Needed: the driven gear of a camera head's roll axis, 150 a year. It is screwed to the rear end of a 25 mm hollow shaft by four M2.5 screws on a radius of 9.6, and also keeps the shaft in its rear bearing, 25 × 37 × 7, whose inner ring is about 28.8 across and ends 0.1 mm short of the shaft. A brass pinion of 18 teeth, module 0.8, 20°, runs at 23.2 mm centres with its teeth from 1.3 to 5.1 behind the shaft's end. The driven gear sits in a bore of 37, closed by a plate 7.9 behind the shaft's end, and a fixed capsule of 12.5 passes through the middle. The torque is at most 1.3 N m, at 30° a second, in dry gas with grease.

The centres fix the teeth: 2 × 23.2/0.8 − 18 = 40. Their tip circle is 33.6, so the gear turns inside the bore of 37 with 1.7 mm to spare.

At 1.3 N m the tooth force is 1.3/0.016 = 81 N. The teeth overlap the pinion's by 3.5 mm, which gives 81/(3.5 × 0.8 × 0.39) = 74 MPa at the root. Phosphor bronze bears it without hardening, and hobs cleanly. Against brass it is a poor running pair, as two copper alloys tend to seize when dry. The teeth pass at only 0.52 × 16 = 8 mm/s, which makes little heat but is too slow for grease to keep them fully apart. So it must not be spared: coat all the teeth at assembly, and look at their flanks for wear whenever the head is opened. How long the pair lasts is still to be tested; if it wears too fast, make this gear of steel, which runs well against greased brass.

A boss of 28, 1 mm high, overlaps the bearing's inner ring and retains it, while the toothed part stays clear of the outer ring. The whole gear is 4.8 thick. With screw heads 2.5 high the stack ends at 7.3, short of the plate at 7.9.

The bore is 13.5, clear of the capsule. It can't centre the gear, so the four screw holes are drilled close, at 2.6, and do that job.

The part in build123d (millimetres):

```python
"""Roll gear."""

import math
from build123d import *

X, Y, Z = Vector(1, 0, 0), Vector(0, 1, 0), Vector(0, 0, 1)
CUT = Mode.SUBTRACT
BOTH = (1, -1)


def polar(radius, angle):
    return radius * math.cos(math.radians(angle)), radius * math.sin(math.radians(angle))


LEAD_IN = 0.5
RAMP = math.tan(math.radians(20))  # slope of the cones that lead a seal into a bore or on to a shaft
HEAD_MODULE = 0.8
HEAD_FACE = 3.8
ROLL_TEETH = 40
SPINDLE_BORE = 13.5
ROLL_GEAR_SCREWS = [polar(9.6, 45 + 90 * k) for k in range(4)]


def at(point, way=Z, turn=0):
    """A place whose z points along way."""
    way = Vector(way).normalized()
    across = Y if abs(way.X) > 0.99 else (X - way * way.X).normalized()
    return Plane(origin=Vector(point), x_dir=across, z_dir=way).location * Rot(0, 0, turn)


def outline(corners):
    """A polygon of (u, v) or (u, v, corner radius)."""
    turns = []
    for before, (u, v, *r), after in zip([corners[-1], *corners], corners, [*corners[1:], corners[0]]):
        here = Vector(u, v)
        back, on = ((Vector(*p[:2]) - here).normalized() for p in (before, after))
        half = math.radians(back.get_angle(on)) / 2
        r = r[0] if r else 0
        turns.append((here + back * (r / math.tan(half)), here + (back + on).normalized() * (r / math.sin(half) - r), here + on * (r / math.tan(half))))
    with BuildSketch() as sketch:
        with BuildLine():
            for (start, middle, end), following in zip(turns, [*turns[1:], turns[0]]):
                if (end - start).length > 1e-6:
                    ThreePointArc(start, middle, end)
                if (following[0] - end).length > 1e-6:
                    Line(end, following[0])
        make_face()
    return sketch.sketch


def disc(centre, d):
    with BuildSketch() as sketch:
        with Locations(centre):
            Circle(d / 2)
    return sketch.sketch


def slab(sketch, way, start, end, mode=Mode.ADD):
    """Extrudes a sketch along X (drawn in y, z), Y (in x, z) or Z."""
    plane = Plane.YZ if way == X else Plane.XZ if way == Y else Plane.XY
    extrude(Pos(way * start) * (plane * sketch), amount=end - start, dir=way, mode=mode)


def turned(profile, mode=Mode.ADD):
    """Revolves (radius, z) corners about Z."""
    revolve(Plane.XZ * outline(profile), Axis.Z, mode=mode)


def stepped(steps, bore=0, edge=LEAD_IN):
    """The profile of a shaft from (diameter, from, to) steps, with both ends chamfered."""
    points = [(d / 2, z) for d, a, b in steps for z in sorted({a, b})]
    (r0, z0), (r1, z1) = points[0], points[-1]
    inside = [(bore / 2 + edge, z1), (bore / 2, z1 - edge), (bore / 2, z0 + edge), (bore / 2 + edge, z0)] if bore else [(0, z1), (0, z0)]
    return [(r0 - edge, z0), (r0, z0 + edge), *points[1:-1], (r1, z1 - edge), (r1 - edge, z1), *inside]


HOLES = []  # the hole table of the pieces built so far


def bore_out(points, way, profile):
    tool = Solid.revolve((Plane.XZ * outline(profile)).face(), 360, Axis.Z)
    add([at(p, way) * tool for p in points], mode=CUT)


def hole(points, way, steps, point=False, sink=0, fits=(), thread=None, ramps=None):
    """Holes from points on a face that looks along way: (diameter, depth) steps, a drill point, a 90 degree countersink; ramps: {diameter: length of the cone that leads a seal into it}."""
    ramps, profile = ramps or {}, [(0, 0)]
    for (d, end), start in zip(steps, [0, *(depth for _, depth in steps)]):
        mouth = sink if sink and not start else d + 2 * RAMP * ramps.get(d, 0)
        profile += [(mouth / 2, -start), *[(d / 2, -start - ramps.get(d, (mouth - d) / 2))] * (mouth > d), (d / 2, -end)]
    profile.append((0, -end - point * d / 2 / math.tan(math.radians(59))))
    bore_out(points, way, profile)
    HOLES.extend(dict(at=Vector(p), way=Vector(way).normalized(), steps=steps, point=point, sink=sink, fits=fits, thread=thread, ramps=ramps) for p in points)


def flank(module, teeth, backlash):
    """(radius, half the tooth's angle) up an involute flank of 20 degrees."""
    pitch = module * teeth / 2
    base, root, tip = pitch * math.cos(math.radians(20)), pitch - 1.25 * module, pitch + module
    involute = lambda r: math.tan(a := math.acos(min(base / r, 1))) - a
    low = max(base, root)
    radii = [root] * (low > root + 0.05) + [low + (tip - low) * f for f in (0, 0.35, 1)]
    return [(r, math.degrees((math.pi * module / 2 - backlash) / (2 * pitch) + involute(pitch) - involute(r))) for r in radii]


def backlash(module):
    return round(0.06 * module + 0.02, 2)


def gear_outline(module, teeth):
    """Spur teeth; the first one lies on x."""
    side = flank(module, teeth, backlash(module))
    with BuildSketch() as sketch:
        with BuildLine():
            for k in range(teeth):
                middle = 360 * k / teeth
                for s in BOTH:
                    points = [polar(r, middle + s * a) for r, a in side]
                    ThreePointArc(*points[-3:])
                    if len(points) > 3:
                        Line(*points[:2])
                (root, wide), (tip, land) = side[0], side[-1]
                ThreePointArc(polar(tip, middle - land), polar(tip, middle), polar(tip, middle + land))
                ThreePointArc(polar(root, middle + wide), polar(root, middle + 180 / teeth), polar(root, middle + 360 / teeth - wide))
        make_face()
    return sketch.sketch


def tip_d(module, teeth):
    return module * (teeth + 2)


def cut_teeth(module, teeth, start, end):
    slab(disc((0, 0), tip_d(module, teeth) + 2) - gear_outline(module, teeth), Z, start, end, CUT)


def roll_gear_profile():
    return stepped([(28, 0, 1), (tip_d(HEAD_MODULE, ROLL_TEETH), 1, 1 + HEAD_FACE)], SPINDLE_BORE, 0.3)


with BuildPart() as part:
    turned(roll_gear_profile())
    cut_teeth(HEAD_MODULE, ROLL_TEETH, 1, 1 + HEAD_FACE)
    hole([(*p, 1 + HEAD_FACE) for p in ROLL_GEAR_SCREWS], Z, [(2.6, 1 + HEAD_FACE)])  # close holes, which centre the gear

result = part.part
```
